Eight pins hold a polystyrene block on a robot's gripper, 800 a year in all. They are pushed in by hand, two on each handle, and pulled out again for every new block.

Measure from the handle's underside. The handle has a blind hole for each pin, 4.1 mm wide and 8 mm deep. Below it a 4.2 mm guide ends after 28 or 38 mm, and a 6 mm bore follows. The block's face comes at 34 or 84 mm, 50° off square; the nearer pin stays in the head's boss up to 50 mm. At least 90 mm must then sit in the foam, but no pin may go more than 100 mm deep square to the face, or the hot wire could find it.

The block weighs little. The wire pushes it with up to 100 N, so reckon with 12.5 N across each pin. Hands touch the pins, and they mustn't rust or stain white foam.

A straight pin in this quantity is simplest from drawn rod: cut to length and pointed, with the surface left as drawn. Stainless 304 doesn't stain the foam and needs no plating that would wear off in the guide.

The rod is 4 mm thick, which leaves 0.1 mm for glue in the handle and 0.2 mm to slide in the guide. On the longer way, 12.5 N acting 50 mm into the foam bends the pin over 84 + 50 − 38 = 96 mm: 32 × 1,200/(π × 4³) = 190 MPa. That is close to the yield of soft 304; drawn rod is stronger.

The length is 190 mm: 8 in the handle and 182 below it. The pin with the longer way to the foam still goes 182 − 84 = 98 mm in. The other passes the face by 148 mm, which is 148 × cos 50° = 95 mm square to it, within the limit.

The point is 8 mm long and ends in a 0.6 mm flat. It parts the beads easily and is less likely to prick a finger.

The model, in build123d:

```python
"""Needle."""

from functools import cache
from build123d import *

def outline(points):
    """A polygon. A third number rounds that corner."""
    if not isinstance(points, list):
        return points
    face = Face(Wire.make_polygon([p[:2] for p in points]))
    for p in points:
        if len(p) > 2 and p[2]:
            face = face.fillet_2d(p[2], [face.vertices().sort_by_distance((*p[:2], 0))[0]])
    return face


def turned(profile, place=Location(), mode=Mode.ADD):
    """Revolves a profile of (diameter, z) about the z of a place."""
    return revolve(place * (Plane.XZ * outline([(p[0] / 2, *p[1:]) for p in profile])), Axis(place), mode=mode)


NEEDLE_D = 4
NEEDLE_LENGTH = 190
HANDLE_BAR = 8
NEEDLE_PROFILE = [(0, -NEEDLE_LENGTH + HANDLE_BAR), (0.6, -NEEDLE_LENGTH + HANDLE_BAR), (NEEDLE_D, -NEEDLE_LENGTH + HANDLE_BAR + 8), (NEEDLE_D, HANDLE_BAR), (0, HANDLE_BAR)]


@cache
def make_needle():
    with BuildPart() as needle:
        turned(NEEDLE_PROFILE)
    return needle.part


result = make_needle()
```
